The turning top of a drone's outrunner motor joins magnets, shaft and two swinging blades.

Heights are from the upper bearing's inner ring, upward along the shaft.
- Shaft: 16 mm neck; an M12 thread starts at 10 mm. Its nut clamps the bell on the bearing's inner ring, which is 27 mm outside.
- Magnet ring: 161 mm bore, 167 mm outside, top at 3 mm; the magnets in it begin 3 mm below 0. It must run true round the stator.
- Blades: two 14 mm steel studs, 57 mm either side, pressed in from below; their heads, 19 mm across and 3 mm thick, stay under the bell. Washers rest at 30 mm. A bridge ties the studs' tops, its middle at 52 mm.
- Fan cover: two M3 screws at 42 mm radius, square to the studs, seat at 27 mm. It has 24.5 mm holes round the studs; beyond 73 mm radius it comes down to 8 mm, with a lip of 165.6 mm bore round the bell.
- Coils fill the room below 0, out to 75.5 mm radius.
- Cooling air must pass through.
- Peak, at 2,100 rpm: 30 N·m, 420 N thrust, and about 4.5 kN outward from each blade, at 39 mm.
- 160,000 a year.

Torque should go straight from magnets to blades, so the bell is a ribbed disc with a spigot at its rim and two tall bosses. The web is 3.5 mm thick, 4 mm above the coils, so the studs' heads clear them by 1 mm. A spigot 5 mm deep centres the ring, which is bonded on.

The blades' pull sizes the bosses. The web bends far more easily than a boss, so each boss with its stud stands like a beam between web and bridge. The bridge takes 4.5 kN × 33/46 = 3.2 kN, and the web 1.3 kN. At the boss's top, 24 mm above the web's middle, that makes 31 N·m. The boss is 23.8 mm across there with a 14 mm hole and has 1,170 mm³, so 27 MPa. Without the bridge the web would have to hold 150 N·m at peak and would break, so the rotor must never turn without it. Ribs 5 mm wide run from the hub to each boss, thinner ones between them. The 30 N·m puts only 263 N on each stud.

Windows and round holes between the ribs let the air through.

At this number it is die-cast in A380, with everything along the shaft so that no slides are needed. Hub and spigot are then turned in one chucking, which makes the ring run true to the shaft. The stud holes are reamed for a press fit.

The model, in CadQuery:

```python
"""Motor bell. Heights are from the motor mount's face; the upper bearing's inner ring ends at HUB_Z, 46 mm."""

import math
import cadquery as cq

CAST_DRAFT = 1.5
PITCH = {3: 0.5}  # ISO metric coarse


def polar(r, angle):
    return r * math.cos(math.radians(angle)), r * math.sin(math.radians(angle))


BEARING_W = 12
BEARING_Z = (6, 34)
HUB_Z = BEARING_Z[1] + BEARING_W
RING_BORE = 161
RING_TOP = 49
SHAFT_NECK = 16
HUB_TOP = 60
BELL_WEB, BELL_TOP, BELL_D = 50, 53.5, 164
FAN_TOP = 75
FAN_SCREWS = [(0, 42), (0, -42)]
STUD_R = 57
STUD_D = 14
STUD_SEAT = 76
STUDS = [(STUD_R, 0), (-STUD_R, 0)]


def turned(profile):
    """Revolves a profile of (radius, height) about the z axis."""
    return cq.Workplane("XZ").polyline(profile).close().revolve(360, (0, 0, 0), (0, 1, 0))


def motor_bell_casting():
    spigot = RING_BORE / 2 + 0.4
    bell = turned([
        (SHAFT_NECK / 2 - 0.9, HUB_Z - 0.4), (12.6, HUB_Z - 0.4), (13, BELL_WEB),
        (76.2, BELL_WEB), (77.2, BELL_WEB - 1), (77.6, RING_TOP - 5), (spigot, RING_TOP - 5),
        (spigot + 0.2, RING_TOP - 0.4), (BELL_D / 2, RING_TOP - 0.4), (BELL_D / 2 - 0.06, BELL_TOP),
        (13.4, BELL_TOP), (13, HUB_TOP), (SHAFT_NECK / 2 - 0.4, HUB_TOP),
    ])
    # root of the hub, under the web
    root = cq.selectors.BoxSelector((-14, -14, BELL_WEB - 0.1), (14, 14, BELL_WEB + 0.1), boundingbox=True)
    bell = bell.edges(root).fillet(1)

    # bosses and ribs on top of the web
    top = cq.Workplane("XY", origin=(0, 0, BELL_TOP))
    bell = bell.union(top.pushPoints(STUDS).circle(25 / 2).extrude(STUD_SEAT - BELL_TOP, taper=CAST_DRAFT))
    bell = bell.union(top.pushPoints(FAN_SCREWS).circle(8.4 / 2).extrude(FAN_TOP - 2 - BELL_TOP, taper=CAST_DRAFT))
    rib_h = HUB_TOP - 0.5 - BELL_TOP
    bell = bell.union(top.polarArray(41, 0, 360, 2).rect(59, 5).extrude(rib_h, taper=3))
    for first in (45, 225):
        bell = bell.union(top.polarArray(41, first, 90, 3).rect(59, 3).extrude(rib_h, taper=3))

    # windows and round openings, narrowing downwards; y is reversed on this plane
    down = cq.Workplane(cq.Plane(origin=(0, 0, BELL_TOP), xDir=(1, 0, 0), normal=(0, 0, -1)))
    depth = BELL_TOP - BELL_WEB + 1
    corners = [polar(30, -32), polar(72, -38), polar(72, -7), polar(30, -13)]
    outline = cq.Sketch().polygon([*corners, corners[0]]).vertices().fillet(4)
    window = down.placeSketch(outline).extrude(depth, taper=4)
    for angle in (45, 90, 225, 270):
        bell = bell.cut(window.rotate((0, 0, 0), (0, 0, 1), angle))
    openings = [polar(60, a + b) for a in (0, 180) for b in (-28, 28)]
    return bell.cut(down.pushPoints(openings).circle(22 / 2).extrude(depth, taper=4))


part = motor_bell_casting()

# shaft bore and bearing face
part = part.cut(turned([
    (0, HUB_Z - 1), (15, HUB_Z - 1), (15, HUB_Z), (SHAFT_NECK / 2 + 0.5, HUB_Z),
    (SHAFT_NECK / 2, HUB_Z + 0.5), (SHAFT_NECK / 2, HUB_TOP), (0, HUB_TOP),
]))

# spigot and its shoulder
part = part.cut(turned([
    (RING_BORE / 2 - 0.5, RING_TOP - 5), (RING_BORE / 2, RING_TOP - 4.5),
    (RING_BORE / 2, RING_TOP), (90, RING_TOP), (90, RING_TOP - 5),
]))

# reamed stud holes
part = part.cut(
    cq.Workplane("XY", origin=(0, 0, BELL_WEB - 2))
    .pushPoints(STUDS)
    .circle(STUD_D / 2)
    .extrude(STUD_SEAT - BELL_WEB + 3)
)

# tapped fan screw holes, with the drill's point; threads stand at their major diameter
size, length = 3, 8
r = (size - PITCH[size]) / 2
depth = length + 3 * PITCH[size]
seat = FAN_TOP - 2
drill = turned([
    (0, seat + 1), (size / 2, seat + 1), (size / 2, seat - length), (r, seat - length),
    (r, seat - depth), (0, seat - depth - 0.6 * r),
])
for x, y in FAN_SCREWS:
    part = part.cut(drill.translate((x, y, 0)))

result = part
```
